Carries the freezer, cup store, toppings and sauces of an ice cream kiosk, and catches spills. x from the middle, y from the door's face, in mm.

- Rails below at y 408.5 and 883.5, 40 wide, with M6 threads at x ±240.
- It slides in from the front between posts 967 apart. Rear wall at y 903.5; passing cups reach back to y 206.
- Freezer, M6 from below: x −195 and −75, y 300 and 520.
- M6 from above: (−445, 445), (−285, 445), (65, 322), (145, 322), (292, 370), (432, 370).
- M4 from above: x −330, y 658, 702, 738, 782.
- Grommets for 40 mm holes: (−330, 520), (−330, 600), (430, 640), (430, 800), (−410, 720).
- 16 mm drain tube at (−455, 272). A spill rim is welded on top, and so is a 60 mm collar, 25 mm high, round each grommet, because the electrical tray lies below.
- Worst load: the topping unit, 274 wide, puts 100 N at y 240.
- Milk, sugar, daily washing. 200 a year.

Washing and milk call for stainless steel, and the front overhang sets the thickness. The topping unit's 100 N acts 148.5 mm ahead of the front rail. On a strip 274 mm wide and 3 mm thick that gives 36 MPa and a sag of about 1 mm. At 2 mm the sag would be about 3 mm, so I take 3 mm.

The deck is one flat laser-cut plate of 956 × 660 mm. That leaves 5.5 mm on each side as it slides in between the posts. Its front edge at y 240 stays 34 mm behind the cups.

Most units above are screwed on from the top, and nobody should have to hold a nut underneath. So their holes are 8.7 mm for M6 and 5.4 mm for M4 self-clinching nuts, drilled after cutting. Rails and freezer get 6.6 mm clearance holes. The drain hole is 16.2 mm, a close fit for welding the tube watertight.

The part in OpenSCAD (millimetres):

```openscad
// Deck.

$fn = 96;

DEPTH = 920;
SKIN = 1.5;
REAR_RIM = 15;
REAR_Y = DEPTH - REAR_RIM;
CLEAR_6 = 6.6;  // clearance hole, M6
CLINCH_4 = 5.4;  // holes of self-clinching nuts and standoffs, by thread
CLINCH_6 = 8.7;
TUBE = 40;
MID_ROW = 408.5;
REAR_ROW = REAR_Y - SKIN - TUBE / 2;
DECK_T = 3;
DECK_HALF = 478;
DECK_Y = [240, 900];
DRAIN = 16;
DECK_DRAIN = [-455, 272];
SHELF_HOLES = [-240, -30, 240];  // for rivet nuts, in the rails that carry deck, tray and tank
GROMMET_HOLE = 40;
DECK_GROMMETS = [[-330, 520], [-330, 600], [430, 640], [430, 800], [-410, 720]];  // all beside the electrical tray
HATCH_X = 185;  // centre of screen and pickup arch
X_TRAVEL = 560;
X_OVER = 5;
FREEZER_X = -135;
CRADLE_BOLTS = [for (x = [-60, 60], y = [300, 520]) [x, y]];
VALVES_AT = [[-330, 680], [-330, 760]];  // solenoid valves on the deck
DROP_X = HATCH_X - X_TRAVEL + 2 * X_OVER;
CUP_FOOT_BOLTS = [[-80, 445], [80, 445]];
STAND_BOLTS = [[65, 322], [145, 322]];
RACK_X = 362;
RACK_BOLTS = [[-70, 370], [70, 370]];

DECK = [2 * DECK_HALF, DECK_Y[1] - DECK_Y[0]];
DECK_BOLTS = [for (x = [SHELF_HOLES[0], SHELF_HOLES[2]], y = [MID_ROW, REAR_ROW]) [x, y]];
UNIT_BOLTS = concat(
    [for (p = CUP_FOOT_BOLTS) p + [DROP_X, 0]],
    STAND_BOLTS,
    [for (p = RACK_BOLTS) p + [RACK_X, 0]]
);
VALVE_BOLTS = [for (place = VALVES_AT, dy = [-22, 22]) place + [0, dy]];

module holes(d, points) {
    for (p = points)
        translate(p) circle(d = d);
}

module rounded(size, radius) {
    offset(r = radius)
        square([size[0] - 2 * radius, size[1] - 2 * radius], center = true);
}

linear_extrude(DECK_T)
    difference() {
        translate([0, (DECK_Y[0] + DECK_Y[1]) / 2]) rounded(DECK, 6);
        holes(DRAIN + 0.2, [DECK_DRAIN]);
        holes(CLEAR_6, concat(DECK_BOLTS, [for (p = CRADLE_BOLTS) p + [FREEZER_X, 0]]));
        holes(GROMMET_HOLE, DECK_GROMMETS);
        holes(CLINCH_6, UNIT_BOLTS);
        holes(CLINCH_4, VALVE_BOLTS);
    }
```
